A 4 mm hole in a transformer's plastic fuse housing joins the gas space above the tank's mineral oil to the fuse's bore, so that the pressure in both stays equal. Something in that hole must keep letting gas through but hold splashed oil back to a drip. It is pushed in by hand from the tank's side, where the hole starts in a flat seat 10 mm across and runs straight for at least 17 mm; it then stays in warm oil vapour for the transformer's life, with up to 0.07 N/mm² pushing it inward, and 1,200 are needed a year.

Gas needs only a narrow path, and a narrow path also slows oil. A small moulded plug of nitrile rubber, which withstands mineral oil, provides it and holds itself in place.

The shank has a barb 4.7 mm across, which is squeezed in the 4 mm hole. Its tip is 3.6 mm, so it finds the hole easily. A flat along the shank, 0.5 mm from the axis, leaves a passage of about 4 mm² beside its plain part. At the barb the passage is narrower: squeezed rubber keeps its volume, so it bulges into the passage. With the flat 1 mm from the axis, the barb's section would be 13.1 mm², which is 0.5 mm² more than the whole hole's 12.6 mm², and the passage might close. At 0.5 mm the section is 10.9 mm², which leaves at least 1.6 mm² open even if none of the rubber stretches lengthwise.

A plain head would close that passage as soon as it touched the seat. Three ribs therefore hold the 9 mm head 0.5 mm off. Gas goes in under the head and along the flat, while oil has to turn through the same gap.

The head also stops the plug from being driven into the bore. The push on the hole's area is only 0.07 x 12.6 = 0.9 N.

The model, in FreeCAD:

```python
"""Vent plug. Its barb grips the hole. Ribs hold its head off the seat: that gap and its flat pass gas, while oil only drips."""

import FreeCAD as App
import Part
from FreeCAD import Vector

STUD_ANGLES = (30, 150, 270)
VENT_D = 4
VENT_GAP = 0.5
VENT_RIB_R = 3
VENT_HEAD, VENT_PLUG_L, VENT_FLAT, VENT_BARB = (9, 2.5), 9, 0.5, 0.3  # the flat is so near the axis that the squeezed barb can't fill the hole


def half_section(*points):
    """A turned piece's outline as (radius, z)."""
    corners = [Vector(r, 0, z) for r, z in points]
    return Part.Face(Part.makePolygon(corners + corners[:1]))


shank, head, top = VENT_D / 2 + 0.04, VENT_HEAD[0] / 2, -VENT_HEAD[1]
section = half_section((0, top), (head - 1, top), (head, top + 1), (head, -VENT_GAP), (shank, -VENT_GAP), (shank, VENT_PLUG_L / 4),
                       (shank + VENT_BARB, VENT_PLUG_L / 3), (shank - 0.25, VENT_PLUG_L), (0, VENT_PLUG_L))
plug = section.revolve(Vector(0, 0, 0), Vector(0, 0, 1), 360)

flat = Part.makeBox(2 * VENT_D, VENT_D, VENT_PLUG_L + 1 + VENT_GAP, Vector(-VENT_D, VENT_FLAT, -VENT_GAP))
plug = plug.cut(flat)

rib = Part.makeBox(2.4, 1, VENT_GAP, Vector(VENT_RIB_R - 1.2, -0.5, -VENT_GAP))
ribs = [rib.rotated(Vector(0, 0, 0), Vector(0, 0, 1), angle) for angle in STUD_ANGLES]
plug = plug.multiFuse(ribs).removeSplitter()

result = plug
Part.show(result)
```
